A pipe wrench grips between a moving jaw and this fixed one, which sits on top of an aluminium housing. Datum: the rear end of the flat seat, on the mid-plane.

- The seat runs 34 mm forward from the datum; a step stands 0.3 mm behind it.
- A slot in the seat, 18.2 × 8.1 mm with round ends and 11.5 mm deep, has its rear end 11 mm forward of the datum. Its mouth has a 0.5 mm chamfer.
- A 5 mm rivet crosses the slot 21 mm forward and 5 mm below the seat.
- The pipe presses down with 15 kN and drags rearward with 10 kN. On the return stroke it must slip forward.
- It grips round steel of 12 to 60 mm; teeth at least 55 HRC.
- Room: 10 mm above the seat, 24 mm wide.
- Aluminium under it yields at 200 MPa.
- Outdoors, wet and gritty, oiled by the user. It must be replaceable.
- 10,000 a year.

Hard teeth on a tough body call for 42CrMo4, with only the teeth hardened, to 56 HRC. The piece is drop forged near its shape. Its ends stay as forged with 5° of draft, while seat, lug and teeth are milled and the sides ground to 20 mm.

The rivet can't take the drag: 10 kN on two 5 mm sections is about 250 MPa in shear. So a lug of 18 × 8 × 11 mm fills the slot and touches its rear end, where 10 kN on 8 × 10.5 mm gives about 120 MPa. The squeeze spreads over some 500 mm² of seat, at 30 MPa.

Eleven gullets at a 3.2 mm pitch form the teeth. Their steep flanks face forward against the drag, and the gentle ones let the pipe slip back. Gullet roots have R0.5, against cracks from hardening and load. The cross hole is drilled while the steel is soft.

CAD program (CadQuery, mm):

```python
"""Heel jaw."""

from math import radians, sin, tan
import cadquery as cq

STOCK = 1  # on forged faces that are milled
JAW_W = 20
TOOTH_PITCH, TOOTH_LEAN, ROOT_R, GULLET_W = 3.2, 30, 0.5, 6
HEEL_L, HEEL_H, HEEL_R, HEEL_GULLETS, HEEL_FIRST = 33.6, 8.7, 3, 11, 1.8
HEEL_DRAFT, HEEL_GRIND = 5, 0.4
TANG_X, TANG_L, TANG_W, TANG_H, TANG_R = -20, 18, 8, 11, 0.5  # lug under the heel
RIVET_X = -21
RIVET_Y = -5
RIVET_D = 5  # as set, it fills the holes of housing and lug, so that the heel has no play

# The gap between two teeth. The metal is below it, and the steep flanks look toward -x.
gullet = (
    cq.Workplane("XY")
    .box(GULLET_W, 2 * GULLET_W, 2 * JAW_W)
    .edges("|Z")
    .fillet(ROOT_R)
    .translate((-GULLET_W / 2, GULLET_W - TOOTH_PITCH * sin(radians(TOOTH_LEAN)), 0))
    .rotate((0, 0, 0), (0, 0, 1), -TOOTH_LEAN)
)

# The heel as the dies form it, but without its lug: its ends at size, with stock on sides, teeth and seat.
lean = tan(radians(HEEL_DRAFT))
profile = (
    cq.Sketch()
    .rect(HEEL_L, HEEL_H + 2 * STOCK + JAW_W * lean)
    .vertices()
    .fillet(HEEL_R)
)
heel = (
    cq.Workplane("XY", origin=(-HEEL_L / 2, HEEL_H / 2, 0))
    .placeSketch(profile)
    .extrude(JAW_W / 2 + HEEL_GRIND, taper=HEEL_DRAFT)
    .mirror("XY", union=True)
)

# milled seat and ground sides
heel = heel.intersect(
    cq.Workplane("XY").box(3 * HEEL_L, 2 * HEEL_H, JAW_W, centered=(True, False, True))
)
for k in range(HEEL_GULLETS):
    heel = heel.cut(gullet.translate((HEEL_FIRST - k * TOOTH_PITCH, HEEL_H, 0)))

tang = cq.Workplane("XZ", origin=(TANG_X, 0, 0)).slot2D(TANG_L, TANG_W).extrude(TANG_H)
heel = (
    heel.union(tang)
    .edges(
        cq.selectors.BoxSelector(
            (TANG_X - TANG_L / 2 - TANG_R, -0.1, -TANG_W / 2 - TANG_R),
            (TANG_X + TANG_L / 2 + TANG_R, 0.1, TANG_W / 2 + TANG_R),
        )
    )
    .fillet(TANG_R)
)
rivet = (
    cq.Workplane("XY", origin=(RIVET_X, RIVET_Y, 0))
    .circle(RIVET_D / 2)
    .extrude(TANG_W, both=True)
)

result = heel.cut(rivet)
```
